A survey camera looks down through a window in the drone's belly. The window's edge needs a lining that also carries a seal against the camera. Heights are above the ground, and everything is centred on the camera's axis.

- Belly shell: 1.2 mm thick and curved across, 82 mm high in the middle and about 87 mm at 43 mm to either side.
- Camera head: 80 mm along the aircraft, 78 mm across, reaching down to 84 mm. It hangs on rubber and must be free to move about 3 mm.
- Camera body above the head: 100 x 96 mm, with its underside at 98 mm.
- Seal: foam strip 5 mm wide and 3 mm high.
- The outside must be flush with the belly. Spray and dust come from below.
- The lining comes off with the belly shell, 150 a year.

The opening is 86 x 84 mm, which leaves the camera's head 3 mm on every side. A 1.5 mm wall lines it and rises to a height of 94 mm. There a flange 1.5 mm thick reaches 5 mm out from the opening, as wide as the seal it carries, and stays under the camera's body.

The lower edge is cut to the belly's own curve, so it ends about 5 mm higher at the sides than in the middle and lies flush all round. That curved edge and the small number suit printing in PA12. The collar is bonded into the shell.

The flange's height follows from the camera's movement. With its top at 96 mm it would stop the camera's body after a drop of 2 mm, and squeezed foam would stop it sooner. At 94 mm it leaves 4 mm below the body, and still clears the shell by 1 mm.

The foam strip can't seal this gap. It is 3 mm high and doesn't reach the camera, and if it did, it couldn't give way by 3 mm. The seal's designer is therefore asked for a soft rubber lip in its place, 5 mm long, on a foot that is bonded to the flange. The lip rises from the flange's outer edge and leans inwards, so it folds down onto the flange and stays clear of the camera's head. Lip and foot are each 0.5 mm thick and lie 1 mm high when folded, which leaves the camera its 3 mm.

One thing needs watching. The lip rests against the camera all the time. It bends more easily than foam is squeezed, but it may still pass some vibration round the rubber mounts.

CAD program (CadQuery, mm):

```python
"""Camera collar. x runs aft from the aircraft's nose, with the camera's axis at x = 446; z is the height above the ground."""

import math
import cadquery as cq

HULL = [(0, 0, 134, 134), (10, 23, 112, 170), (30, 40, 101, 193), (70, 59, 93, 217), (130, 76, 87, 237), (210, 89, 82, 255), (300, 95, 81, 265),
        (400, 96, 81, 268), (500, 94, 84, 266), (600, 88, 90, 262), (700, 77, 100, 258), (800, 64, 118, 253), (900, 50, 140, 249),
        (1000, 37, 164, 246), (1100, 29, 184, 245), (1170, 25.5, 192, 244), (1225, 24, 194, 242), (1260, 24, 194, 242)]
LENGTH = HULL[-1][0]
FLANGE = 5  # its reach from the opening, as wide as the seal
CAMERA_X, WINDOW, COLLAR_TOP = 446, (86, 84), 94  # the top lies 4 under the camera's body: 3 for its movement, 1 for the folded lip


def through(rows, x):
    """The row at x, on curves that pass through all rows and never overshoot them."""
    k = min(max(sum(r[0] <= x for r in rows) - 1, 0), len(rows) - 2)

    def rate(i, c):
        i = min(max(i, 0), len(rows) - 2)
        return (rows[i + 1][c] - rows[i][c]) / (rows[i + 1][0] - rows[i][0])

    def slope(i, c):
        p, q = rate(i - 1, c), rate(i, c)
        return 2 * p * q / (p + q) if p * q > 0 else 0

    h = rows[k + 1][0] - rows[k][0]
    t = (x - rows[k][0]) / h
    return [(1 - t) ** 2 * ((1 + 2 * t) * rows[k][c] + t * h * slope(k, c)) + t * t * ((3 - 2 * t) * rows[k + 1][c] + (t - 1) * h * slope(k + 1, c))
            for c in range(1, len(rows[0]))]


def steps(a, b, count):
    return [a + (b - a) * k / count for k in range(count + 1)]


DOWN = -90
HULL_BY_ROOT = [(math.sqrt(r[0]), *r[1:]) for r in HULL]


def hull_row(x):
    """Half width, bottom, top, widest line, and how full the section is above and below (2 is an ellipse)."""
    half, bottom, top = through(HULL_BY_ROOT, math.sqrt(min(max(x, 0), LENGTH)))
    full = through([(0, 1), (700, 1), (1225, 0), (1400, 0)], x)[0]
    return half, bottom, top, bottom + (top - bottom) * (0.5 + 0.02 * full), 2 + 0.05 * full, 2 + 0.55 * full


def oval(row, turn):
    """The point (y, z) of a section at an angle from its widest line."""
    half, bottom, top, mid, above, below = row
    s, c = math.sin(turn), math.cos(turn)
    n, high = (above, top - mid) if s > 0 else (below, mid - bottom)
    r = (abs(s) ** n + abs(c) ** n) ** (-1 / n)
    return half * r * c, mid + high * r * s


def hull_skin():
    """The fuselage's skin, two thirds of the way round, about its bottom; it runs on past the cone's open end."""
    front = [u * u for u in steps(0.4, 20, 70)]
    end = math.radians(120)
    sections = []
    for x in front + steps(front[-1], LENGTH + 14, 80)[1:]:
        row = hull_row(x)
        sections.append([cq.Vector(x, *oval(row, math.radians(DOWN) + a)) for a in steps(-end, end, 48)])
    return cq.Face.makeSplineApprox(sections, tol=0.04, minDeg=3, maxDeg=3)


COLLAR = 1.5


def camera_window(grow, depth):
    """A block in the window's shape, from the collar's top down."""
    return (
        cq.Workplane("XY", origin=(CAMERA_X, 0, COLLAR_TOP))
        .rect(WINDOW[0] + 2 * grow, WINDOW[1] + 2 * grow)
        .extrude(-depth)
        .edges("|Z")
        .fillet(3 + grow)
    )


def make_camera_collar():
    """Lines the camera's window, flush with the belly. Its flange carries the rubber lip that seals against the camera."""
    return (
        camera_window(COLLAR, 26)
        .union(camera_window(FLANGE, COLLAR))
        .cut(camera_window(0, 26))
        .split(hull_skin())
        .solids(">Z")
    )


result = make_camera_collar()
```
